- Guards the outer end of a drone's motor pod when a detached arm is stood or dropped on it.
- Datum: where arm axis and rotor axis cross; x outboard, z up.
- Pod: an octagon 120 mm across its flats, nearly upright for 15 mm above and below the middle, then sloping inward.
- The pod's shells part at z = 0. In its outer face at x = 60 they leave a slot 73 mm wide and 3 mm high. Behind it two screws at x = 38, y = ±30 pass between posts 3 mm apart.
- Lamp windows in the pod's sides reach out to x = 21 and must stay free.
- Drop: a 3 kg arm from 100 mm.
- Sun, pesticide, hosing; 16,000 a year.

A 3 kg arm dropped 100 mm brings 3 J, and a rigid shell would take it in a fraction of a millimetre. The bumper needs soft material and room to give. I mould it in TPU with a 3 mm wall and put its nose at x = 85, which leaves 22 mm of hollow in front of the pod. If half of that gives way, the mean force is about 270 N; a drop test must confirm it. The tongue crosses this hollow as a strut 72 mm wide and about 3.5 mm thick. In TPU of 50 MPa it buckles at about 0.3 kN with hinged ends and 1.1 kN with firmly held ones, so the first peak can be four times the mean. The drop test must measure that peak too, and check the pod's slot and screws after it.

The rim follows the pod's band and shoulders, so side knocks reach the pod over a broad area. It starts at x = 24, 3 mm clear of the lamps.

A flat tongue runs from the nose into the pod's slot. It tapers for the mould and is about 3.3 mm thick at the slot, so the shells grip it. The pod's own two screws pass through it and need no extra fixings. Core and cavity part along the arm. The two screw holes lie across that draw and are punched after moulding. Two low ribs and a shallow recess mark the outside.

CAD program (FreeCAD, mm):

```python
"""Pod bumper."""

import math
import FreeCAD as App
import Part
from FreeCAD import Vector

DRAFT_AXES = App.Rotation(Vector(1, 1, 1), 120)  # sketch (y, z), height x
CLEAR = {2: 2.4, 2.5: 2.9, 3: 3.4, 4: 4.5}  # clearance holes by thread
POD_UPPER = [(0, 60, 6), (15, 59.6, 6), (28, 52, 46)]
POD_LOWER = [(0, 60, 6), (15, 59.6, 6), (24, 53, 22), (46, 39, 36)]
POD_SCREWS = [(x, s * y) for x, y in ((-26, 43), (38, 30)) for s in (-1, 1)]
BUMPER_FACETS = [((85, 0, 0), (1, 0, 0)), ((85, 24, 0), (1, 0.7, 0)), ((46, 62, 0), (0.6, 1, 0)), ((24, 63, 0), (0.05, 1, 0)),
                 ((85, 0, 8), (0.75, 0, 1)), ((68, 48, 7), (0.6, 0.5, 1)), ((24, 63, 13), (0.06, 0.9, 1)), ((28, 0, 22), (0.03, 0, 1))]
BUMPER_FROM, BUMPER_WALL, BUMPER_RIB, TONGUE_T, TONGUE_W, TONGUE_X = 24, 3, 27, 3, 72, (33, 84)
BUMPER_BAND = (42, 7, 1.2)  # recess in its nose: width, height, depth


def lean(depth, draft):
    return abs(depth) * math.tan(math.radians(draft))


def oblong(w, h, r=0, x=0):
    return [(x - w / 2, -h / 2, r), (x + w / 2, -h / 2, r), (x + w / 2, h / 2, r), (x - w / 2, h / 2, r)]


def around(radius, count, start=0):
    return [(radius * math.cos(a), radius * math.sin(a)) for a in (math.radians(start + 360 * k / count) for k in range(count))]


def outline(corners, z):
    """A wire of lines and corner arcs at height z."""
    points, path = [Vector(x, y, z) for x, y, r in corners], []
    for k, (x, y, r) in enumerate(corners):
        tip = points[k]
        if r:
            a = (tip - points[k - 1]).normalize()
            b = (points[(k + 1) % len(points)] - tip).normalize()
            turn = a.getAngle(b)
            run = r * math.tan(turn / 2)
            path.append([tip - a * run, tip + (b - a).normalize() * (r / math.cos(turn / 2) - r), tip + b * run])
        else:
            path.append([tip])
    edges = []
    for here, following in zip(path, path[1:] + path[:1]):
        if len(here) > 1:
            edges.append(Part.Arc(*here).toShape())
        edges.append(Part.LineSegment(here[-1], following[0]).toShape())
    return Part.Wire(edges)


def drafted(w, h, x0, x1, draft, r=0, y=0):
    """An extrusion along x that narrows from x0 to x1."""
    inset = lean(x1 - x0, draft)
    small = oblong(w - 2 * inset, h - 2 * inset, r - inset if r else 0, y)
    solid = Part.makeLoft([outline(oblong(w, h, r, y), x0), outline(small, x1)], True, True)
    solid.Placement = App.Placement(Vector(0, 0, 0), DRAFT_AXES)
    return solid


def faceted(facets, radius, wall=0):
    """A convex block from x = 0, bounded by its facets and their mirror images, with the edges rounded; with wall, the room inside it."""
    block = Part.makeBox(200, 200, 200, Vector(radius, -100, -100))
    images = {}
    for (px, py, pz), (nx, ny, nz) in facets:
        for sy in (1, -1):
            for sz in (1, -1):
                images[(nx, ny * sy, nz * sz)] = Vector(px, py * sy, pz * sz)
    for way, point in images.items():
        normal = Vector(*way).normalize()
        beyond = Part.makeBox(1000, 1000, 1000, Vector(-500, -500, 0))
        beyond.Placement = App.Placement(point - normal * radius, App.Rotation(Vector(0, 0, 1), normal))
        block = block.cut(beyond)
    return Part.makeSolid(block.Solids[0].makeOffsetShape(radius - wall, 0.0001))


def bumper_form(wall=0):
    return faceted(BUMPER_FACETS, 4, wall)


def bumper_seat():
    """The pod's band and shoulders, which the bumper's rim follows."""
    rows = [(-z, half, r) for z, half, r in POD_LOWER[:0:-1]] + POD_UPPER
    wires = [outline([(x, y, r) for x, y in around(half / math.cos(math.pi / 8), 8, 22.5)], z) for z, half, r in rows]
    return Part.makeLoft(wires, True, True)


def bumper_moulding():
    nose = BUMPER_FACETS[0][0][0]
    width, height, depth = BUMPER_BAND
    proud = bumper_form(-1.2)
    ribs = [drafted(3.6, 80, BUMPER_FROM + 20, 90, 0.6, y=y).common(proud) for y in (-BUMPER_RIB, BUMPER_RIB)]
    bumper = bumper_form()
    for rib in ribs:
        bumper = bumper.fuse(rib)
    bumper = bumper.removeSplitter()
    bumper = bumper.cut(drafted(width, height, nose, nose - depth, 10, r=1.5))
    bumper = bumper.cut(bumper_form(BUMPER_WALL))
    bumper = bumper.common(Part.makeBox(200, 200, 200, Vector(BUMPER_FROM, -100, -100)))
    bumper = bumper.cut(bumper_seat())
    tongue = drafted(TONGUE_W + 0.8, TONGUE_T + 0.8, TONGUE_X[1], TONGUE_X[0], 0.55)
    return bumper.fuse(tongue.common(bumper_form(BUMPER_WALL / 2))).removeSplitter()


bumper = bumper_moulding()
for x, y in POD_SCREWS[2:]:
    bumper = bumper.cut(Part.makeCylinder(CLEAR[3] / 2, 2 * TONGUE_T, Vector(x, y, -TONGUE_T)))

result = bumper
Part.show(result)
```
